This is the front skin of a humanoid robot's pelvis; the same piece, turned half round, covers the back. It keeps hands and rubble away from three drives. Datum: the axis of the two hip drives, along x; y sideways, z up. The two covers meet at x = 0.

- Fixing: a frame face at x = 64, with M3 threads at y = ±44, z = 41. Above its ears the frame is 115 mm wide, and it reaches up to z = 54.
- Hip drive on the axis: 90 mm across to x = 56, then 74 mm to x = 103. Its lead passes at up to 53.5 mm radius.
- Waist drive and seat about the z axis: 115 mm across at z = 54 to 59, narrower above. Everything from z = 146 up turns.
- Hip parts swing beyond |y| = 31: from z = -35 to 45 up to x = 64, and down to z = -49 up to x = 23. The frame's ears run out there too, up to z = 49 near x = 56 to 64.
- The chest's edge swings past the waist at 61.4 mm radius.
- Knocks only; 40 a year.

Two drives cross here, so the skin is two drums run together: a barrel 112 mm across along x, and an upright column 121 mm across. A flat-sided block joins them over the frame. Such a shape, hollow and open at the sides, suits sintered PA12, smoothed and painted, with 2.2 mm walls.

The barrel is closed at x = 106, which leaves 0.8 mm behind the drive. The column's radius of 60.5 mm passes the waist seat inside by 0.8 mm and the chest's edge outside by 0.9. It is open on top and ends at z = 145, 1 mm under the turning parts.

Each side is cut away where the hip swings, with a small notch above for the root of the frame's ear. Two bosses, 8.5 mm across, bear on the frame's face; the screw heads sit 2.5 mm above it, down in the bosses. The column also has an 8 mm hole at z = 80.

The model, in build123d:

```python
"""Pelvis cover. Half of the barrel and of the waist's column; the hips' ears and links pass at its sides."""

import math
from collections import namedtuple
from build123d import *

X, Y, Z = Vector(1, 0, 0), Vector(0, 1, 0), Vector(0, 0, 1)
WAIST_YAW_Z = 146
Drive = namedtuple("Drive", "name gear ratio d length race race_w spline circle bolt flange ring out_circle out_bolt out_angles out_plate dowel "
                            "stator stator_w bore rotor_in rotor_w spigot can rim rim_in rim_h lead side_socket tube_socket bullet brake holds torque rated peak speed grams")
SIX = (45, 90, 135, 225, 270, 315)
MEDIUM = Drive("Medium", 25, 160, 90, 33, 60, 16, 64, 82, 4, 5, 8, 42, 5, SIX, 7, 5,
               69, 22, 50, 42, 13, 73, 74, 70, 57, 14, 3.5, 32.5, 18.5, 3.5, 56, 1.3, 0.66, 74, 123, 200, (290, 225, 220, 45, 60, 165, 55))
ROLL_DRIVE_X = 18  # in the pelvis, facing each other
PELVIS_TOP = 54
WALL = 2.2
GRIP_WALL = 2.5
BARREL_D, BARREL_END, COLUMN_D, COLUMN_HOLE = 112, 106, 120, (8, 70, 80)  # the hole's diameter, angle and height


def facing(at, axis, x=None):
    """A place whose z points along axis."""
    return Plane(at, z_dir=axis, x_dir=x or (Y if abs(Vector(axis).X) > 0.9 else X)).location


def outline(*corners):
    """A flat polygon; a third number rounds that corner."""
    spots, edges = [], []
    for k, (u, v, *radius) in enumerate(corners):
        here = Vector(u, v)
        a, b = ((Vector(*n[:2]) - here).normalized() for n in (corners[k - 1], corners[(k + 1) % len(corners)]))
        half, r = math.radians(a.get_angle(b)) / 2, sum(radius)
        spots.append((here + a * (r / math.tan(half)), here + (a + b).normalized() * (r / math.sin(half) - r), here + b * (r / math.tan(half))))
    for this, following in zip(spots, spots[1:] + spots[:1]):
        edges += [Edge.make_three_point_arc(*this)] if (this[0] - this[2]).length > 1e-6 else []
        edges += [Edge.make_line(this[2], following[0])] if (this[2] - following[0]).length > 1e-6 else []
    return Face(Wire(edges))


def panel(u0, u1, v0, v1, r=0):
    return outline((u0, v0, r), (u1, v0, r), (u1, v1, r), (u0, v1, r))


def laid(axis, level, sketch):
    """A sketch across an axis: its u and v are y and z across X, x and z across Y, x and y across Z."""
    return Pos(axis * level) * ((Plane.YZ if axis == X else Plane.XZ if axis == Y else Plane.XY) * sketch)


def prism(axis, a, b, sketch):
    """A tool body: a sketch extruded from a to b along an axis."""
    return Solid.extrude(laid(axis, a, sketch), axis * (b - a))


def spot(axis, level, u, v):
    """The point of a sketch that lies across an axis, at a level along it."""
    return Vector(level, u, v) if axis.X else Vector(u, level, v) if axis.Y else Vector(u, v, level)


def spots(out, level, points):
    """Places on a face that looks toward out."""
    return [facing(spot(out, level, u, v), out) for u, v, *_ in points]


def rod(d, a, b, axis=Z, at=(0, 0, 0)):
    """A round body from a to b along an axis."""
    return Solid.make_cylinder(d / 2, abs(b - a), Plane(Vector(at) + Vector(axis) * min(a, b), z_dir=axis))


def puck(d, a, b, edge, axis=Z, at=(0, 0, 0)):
    body = rod(d, a, b, axis, at)
    return body.fillet(edge, body.edges().filter_by(GeomType.CIRCLE))


def slab(x0, x1, y0, y1, z0, z1):
    return Solid.make_box(abs(x1 - x0), abs(y1 - y0), abs(z1 - z0), Plane((min(x0, x1), min(y0, y1), min(z0, z1))))


def cut(tool, places=(Pos(),)):
    """Takes a tool body, or a list of them, out of the part that is being built, once at each place."""
    add([place * body for place in places for body in (tool if isinstance(tool, list) else [tool])], mode=Mode.SUBTRACT)


def seat_z(d):
    """The face of the housing's flange that a link's ring bears on."""
    return -d.length - d.flange


PELVIS_X = ROLL_DRIVE_X - seat_z(MEDIUM)
PELVIS_COVER_SCREWS = ((-44, 41), (44, 41))
FAR = 600
BOSS_D = 8.5
HEAD_ROOM = 6.2


def screw_way(clear=3.2):
    """From a boss's foot at z = 0 outward: the screw's hole, and the shaft that its head goes down."""
    return [rod(clear, 0, GRIP_WALL), rod(HEAD_ROOM, GRIP_WALL, FAR / 4)]


def one_side(axis, seam, side):
    far = (Vector(1, 1, 1) - axis) * FAR
    a, b = axis * seam - far, axis * (seam + side * FAR) + far
    return slab(a.X, b.X, a.Y, b.Y, a.Z, b.Z)


face = PELVIS_X + MEDIUM.ring
feet = spots(X, face, PELVIS_COVER_SCREWS)
skin = lambda w: puck(BARREL_D - 2 * w, -20, BARREL_END - w, 6 - w, X).fuse(
    rod(COLUMN_D - 2 * w + 1, 20, WAIST_YAW_Z - 1 + w), prism(X, -20, face + 6 - w, panel(w - 61.5, 61.5 - w, 12 + w, PELVIS_TOP + 6 - w, 7 - w))).solid()
with BuildPart() as cover:
    add(skin(0) & one_side(X, 0, 1))
    cut(skin(WALL).cut(*[foot * rod(BOSS_D, 0, 20) for foot in feet]).solids())
    cut(rod(COLUMN_HOLE[0], COLUMN_D / 2 - 2 * WALL, COLUMN_D, X), [Pos(0, 0, COLUMN_HOLE[2]) * Rot(0, 0, COLUMN_HOLE[1])])
    for side in (1, -1):
        cut(prism(Y, side * 30, side * 70, outline((-1, -50), (24, -50, 6), (24, -36), (face + 1, -36, 3), (face + 1, 45.5), (-1, 45.5))))
        cut(slab(PELVIS_X - 14, face + 1, side * 56, side * 70, 40, 50))
    add([foot * rod(BOSS_D, 0, GRIP_WALL) for foot in feet])
    cut(screw_way(3.4), feet)

result = cover.part
```
